This plate closes the end of a driverless carrier's welded steel frame between walls at y = −537 and +687 mm, from 40 to 250 mm above the road (y from the vehicle's middle, to the right as one faces that end from outside), and 40 are needed a year, one for each end, outdoors. On its outside sit a skirt on M6 studs at y 20 and 600, heights 62 and 205, with four M4 screws at y 490 and 560, heights 75 and 120, at the front only; a scanner guard on M6 at y −438, heights 52 and 128; at the front only, a charging block on M6 at y 85 and 325, heights 60 and 140, with 23 mm sleeves at y 150 and 260, height 100; and a hatch on M5 at y −396 and −109, heights 66 and 182, through which a hand must reach inside. Behind it hang a track reader on M6 at y ±170, height 62, and, at the rear only, a boss for an M16 towing eye at y −60, height 190, pulled with 2 kN; a camera lead passes at y −25, height 100.

Nearly everything here is a hole in a flat wall, so I cut the plate by laser from 10 mm S235, drill and tap the screw holes, and weld it into the frame. The laser can't cut those holes well: an M4 thread's core is 3.3 mm, a third of the plate's thickness. It fills the space between its neighbours: 1,224 × 210 mm.

Ten millimetres gives an M6 screw 1.7 diameters of thread, so guard, charging block and track reader need no nuts. The skirt's studs pass through 8.5 mm holes, which forgive the placing of welded studs. The charging sleeves get 24 mm holes, half a millimetre clear all round, and the camera lead's hole is the same size, with room for a bush.

The towing eye passes through an 18 mm hole into its boss, so the pull bears on the plate from behind and not on a thread in it. Behind the hatch I open a hand hole of 105 × 90 mm with 15 mm corners. It stays inside the hatch's screws. Both ends of the vehicle use the same plate, although neither needs every hole.

The model, in build123d:

```python
"""End plate, drawn flat. The origin is the vehicle's middle at road level: x is the brief's y, y is the height, and z runs outward from the inner face."""

from build123d import *

SKIRT_Y = 700
SKIN = 3  # sheet of the skirts
END_STUDS = [(y, z) for y in (20, 600) for z in (62, 205)]
END_SCREWS = [(y, z) for y in (490, 560) for z in (75, 120)]
TOW_AT = (-60, 190)  # an M16 eye bolt goes in here at the rear
RECESS = 150  # the scanner's corner is cut back this far each way
SCANNER_Y = -SKIRT_Y
GUARD_REACH = 235
GUARD_SCREW_Z = (52, 128)
GUARD_SCREW = GUARD_REACH + 27  # from the scanner's axis, along the skirt
HOOD_Y = -25
TRACK_SCREWS = [(s * 170, 62) for s in (-1, 1)]
HATCH_Y = (-410, -95)
HATCH_Z = (52, 196)
HATCH_SCREWS = [(y, z) for y in (HATCH_Y[0] + 14, HATCH_Y[1] - 14) for z in (HATCH_Z[0] + 14, HATCH_Z[1] - 14)]
CHARGE_Y = 205
CHARGE_Z = 100
CHARGE_PITCH = 110
CHARGE_SCREWS = [(CHARGE_Y + u * 120, CHARGE_Z + v * 40) for u in (-1, 1) for v in (-1, 1)]
FRAME_Y = SKIRT_Y - SKIN
WALL = 10
INNER_Y = FRAME_Y - WALL
CORNER_Y = FRAME_Y - RECESS
FRAME_LOW = 40
FRAME_TOP = 250
CABLE_WAY = 24
END_WAYS = [(CHARGE_Y + s * CHARGE_PITCH / 2, CHARGE_Z) for s in (-1, 1)] + [(HOOD_Y, CHARGE_Z)]
CUT = Mode.SUBTRACT


def rect(u0, v0, u1, v1, r=0, mode=Mode.ADD):
    with Locations(((u0 + u1) / 2, (v0 + v1) / 2)):
        if r:
            RectangleRounded(abs(u1 - u0), abs(v1 - v0), r, mode=mode)
        else:
            Rectangle(abs(u1 - u0), abs(v1 - v0), mode=mode)


def holes(d, points):
    with Locations(*points):
        Circle(d / 2, mode=CUT)


with BuildPart() as piece:
    with BuildSketch():
        rect(WALL - CORNER_Y, FRAME_LOW, INNER_Y, FRAME_TOP)
        rect(-230, 80, -125, 170, 15, CUT)  # hand hole behind the hatch
        holes(8.5, END_STUDS)
        holes(6, [(SCANNER_Y + GUARD_SCREW, z) for z in GUARD_SCREW_Z] + CHARGE_SCREWS + TRACK_SCREWS)
        holes(5, HATCH_SCREWS)
        holes(4, END_SCREWS)
        holes(18, [TOW_AT])
        holes(CABLE_WAY, END_WAYS)
    extrude(amount=WALL)

result = piece.part
```
